- Hinge pin between two links of a robot finger. Datum: the middle of the finger's width.
- The outer link has two aluminium cheeks, each from 6.6 to 8.1 mm from the middle, with reamed 3 mm holes.
- Between them the inner link turns on two bronze bushes, bore 3.02 mm, from 3.6 to 6.5 mm on each side.
- A cap 1.4 mm thick lies on the outside of each cheek. Its countersunk M2 × 5 screw runs along the pin's axis.
- Hinge load: 390 N standing still, shared by both sides.
- The joint must come apart for repair with hand tools.
- 1,200 a year, for dry indoor use.

Since the joint must open again, the pin slides in rather than being pressed. It is ground to 2.98 mm, 0.02 mm under the cheeks' holes. Its length of 16.2 mm ends flush with the cheeks, so the caps close the holes and keep it in.

Each end is tapped M2, 4.6 mm deep. The screw reaches 3.6 mm past the cap, so it never bottoms. These holes leave the pin hollow where it bends most, at the bushes. There 195 N acts about 2.3 mm from the cheek's middle, which gives roughly 220 MPa.

That, and wear against bronze, calls for hardened steel. Stainless 420 hardens to about 50 HRC and needs no plating that would upset the fit. The pin is turned and tapped, then hardened and ground.

The model, in OpenSCAD:

```openscad
// Finger pin.

$fn = 96;

SLIP = 0.02;  // play of the ground pin in the cheeks' holes
PITCH = 0.4;  // of the M2 thread
HINGE_PIN = 3;
PIVOT_SCREW = 2;
PIN_THREAD = 4.6;
FINGER_OUTER = 8.9;  // half width
FINGER_SUNK = 0.8;  // depth of the pivot cap's seat

half = FINGER_OUTER - FINGER_SUNK;  // half length
r = (HINGE_PIN - SLIP) / 2;
eps = 0.01;


// A hole up from the origin, with the drill's point if it is blind.
module bore(d, depth, point = false) {
    translate([0, 0, -eps])
        cylinder(d = d, h = depth + eps);
    if (point)
        rotate_extrude()
            polygon([[0, 0], [d / 2, 0], [d / 2, depth], [0, depth + 0.18 * d]]);
}

function core_size(thread) = thread - PITCH;

function drill_depth(depth) = depth + 2 * PITCH;

module tapped(thread, depth) {
    bore(thread, depth);
    bore(core_size(thread), drill_depth(depth), point = true);
}


difference() {
    rotate_extrude()
        polygon([
            [0, -half], [r - 0.15, -half], [r, 0.3 - half],
            [r, half - 0.3], [r - 0.15, half], [0, half]
        ]);
    for (side = [0, 1])
        mirror([0, 0, side])
            translate([0, 0, -half])
                tapped(PIVOT_SCREW, PIN_THREAD);
}
```
